The pump hose of our plasma machine ends in a KF40 flange, and the valve it serves needs the matching one. Please design that short connection.

The valve's body is a block of 6061-T6. Its rear face is the datum. On it is a 38 mm outlet bore with a socket 44.5 mm in diameter and 3 mm deep. The hose's flange meets yours through a standard centring ring, and a hinged clamp pulls both together. The clamp's ring reaches about 6 mm behind your seal face, the wings of its nut 11 mm as they turn, and it has to be opened by hand.

Inside is vacuum, with traces of oxygen and fluorine plasma; outside is the air of the cabinet. The joint to the valve is never undone and must not leak. Keep the full 38 mm bore, because the line limits how fast we pump down. We make 40 machines a year.

The connection is never undone, so a weld replaces another seal and its screws. That settles the material: 6061-T6, like the valve's body.

It is turned from bar. The KF40 standard gives the flange: 55 mm outside, a 3 mm rim, a 15 degree back for the clamp, and a recess 41.2 mm wide and 2.5 mm deep for the centring ring. Seal face and recess are cut last, in one chucking, so that they run true to each other.

Behind the flange is a tube of 44.5 mm with the full 38 mm bore. Its 3.25 mm wall carries the atmosphere at 0.7 MPa (0.101 x 22.25 / 3.25), so nothing thicker is needed.

A spigot of 44.4 mm enters the socket by 3 mm and centres the stub while it is welded. The stub stands out 22 mm, which leaves 16 mm between the clamp's ring and the valve for the torch and for fingers, and 11 mm behind the wings of its nut, so that they turn clear of the valve.

CAD program (build123d, mm):

```python
"""Outlet stub. Its seal face lies in z = 0; the valve's rear face, the datum, lies in z = -22."""

import math
from build123d import *

KF = {16: (30, 17.2, 20, 16), 40: (55, 41.2, 44.5, 38)}  # ISO 2861: outside, recess, tube, bore
KF_RIM = 3
KF_RECESS = 2.5
KF_TAPER = 15
SPIGOT = 3
OUTLET_L = 22


def turned(profile, mode=Mode.ADD):
    """A profile of (diameter, z), revolved about z."""
    with BuildSketch(Plane.XZ) as section:
        with BuildLine():
            Polyline(*[(d / 2, z) for d, z in profile], close=True)
        make_face()
    revolve(section.sketch, Axis.Z, mode=mode)


def kf_flange(size, bore=None):
    """ISO 2861 flange as a turned profile: its face in z = 0, from the bore round to the tube."""
    outside, recess, tube, usual_bore = KF[size]
    back = KF_RIM + (outside - tube) / 2 * math.tan(math.radians(KF_TAPER))
    return [(bore or usual_bore, -KF_RECESS), (recess, -KF_RECESS), (recess, 0), (outside, 0), (outside, -KF_RIM), (tube, -back)]


_, _, tube, bore = KF[40]
end = -OUTLET_L - SPIGOT
with BuildPart() as stub:
    turned([*kf_flange(40), (tube, 2 - OUTLET_L), (tube - 0.1, -OUTLET_L), (tube - 0.1, end + 0.5), (tube - 1.1, end), (bore, end)])

result = stub.part
```
